Two air cylinders work the moving jaw of a robot's gripper. They hang from this part, which is screwed under a cast bracket. x and y are measured from the tool axis.

- The bracket's flat underside reaches to y = 100. Three M8 threads in it lie at x = -58, -20 and 18, y = 84.
- Below that face the bracket's column fills y up to 57, and a rib fills x = 41 to 65 up to y = 98.
- The cylinders' axes are at x = 38 and 108, y = 180. Each is 40 mm wide and has a 20 mm threaded stud, 28 mm long, held by a nut 10 mm thick.
- When the jaws close, each cylinder pushes the part up with 480 N.
- It rides on the tool, so it should be light; it works among dust and oil mist.
- We need 1,500 a year.

A flat plate reaches from the screws to the cylinders, so no bend or weld is needed. I choose 12.7 mm 6061-T6. With the 10 mm nut it takes up 22.7 mm of the 28 mm studs.

The plate bends over the bracket's edge at y = 100, where it is 108 mm wide. There 960 N x 80 mm = 77 N m gives 77,000 / 2,900 mm3 = 27 MPa. The cylinders also sit to one side, which adds about 15 MPa of shear; both are low for this alloy.

The outline starts at y = 68 to clear the column, and stays inside x = 34 beside the rib. Beyond y = 150 it widens to x = 140 to take the second cylinder, with a 12 mm radius in the inner corner. The plate ends at y = 210, as the cylinders end at y = 200 and nothing hangs beyond them. So it weighs 0.6 kg; run on to y = 380 it would weigh 1.5 kg, of which about 0.9 kg would be idle, and it should be light. The arm to the second cylinder is weakest across the first stud hole, where 34 mm of width is left: 480 N x 70 mm / 906 mm3 = 37 MPa, which is still low.

Outline and 20.5 mm stud holes are laser cut. The 9 mm screw holes are narrower than the plate is thick, so they are drilled. The plate is then anodised.

The model, in build123d:

```python
"""Cylinder shelf."""

from functools import cache
from build123d import *

CLEAR = {3: 3.4, 4: 4.5, 5: 5.5, 6: 6.6, 8: 9, 10: 11, 12: 13.5, 16: 17.5, 20: 22}
BRACKET_PLATE_THICKNESS = 32
SHELF_SCREWS = [Vector(x, 84, -BRACKET_PLATE_THICKNESS) for x in (-58, -20, 18)]
SHELF, SHELF_TOP = 12.7, -BRACKET_PLATE_THICKNESS
SHELF_PLAN = [(-74, 68, 6), (34, 68, 6), (34, 150, 12), (140, 150, 8), (140, 210, 8), (50, 210, 8), (-74, 150, 30)]
CYLINDERS = [Vector(x, 180, SHELF_TOP - SHELF) for x in (38, 108)]
CYLINDER_STUD = (20, 28)


def outline(corners):
    """A face from its corners, (u, v) or (u, v, radius)."""
    with BuildSketch() as sketch:
        Polygon(*(corner[:2] for corner in corners), align=None)
        for u, v, *radius in corners:
            if any(radius):
                fillet(sketch.vertices().sort_by_distance((u, v, 0))[0], radius[0])
    return sketch.sketch


def plate(profile, thickness, *holes, plane=Plane.XY):
    """A flat piece; holes are (diameter, centres)."""
    with BuildPart() as piece:
        with BuildSketch(plane):
            add(profile)
            for diameter, centres in holes:
                with Locations(*(tuple(centre)[:2] for centre in centres)):
                    Circle(diameter / 2, mode=Mode.SUBTRACT)
        extrude(amount=thickness)
    return piece.part


@cache
def make_cylinder_shelf():
    return plate(outline(SHELF_PLAN), SHELF, (CLEAR[8], SHELF_SCREWS), (CYLINDER_STUD[0] + 0.5, CYLINDERS))


result = make_cylinder_shelf()
```
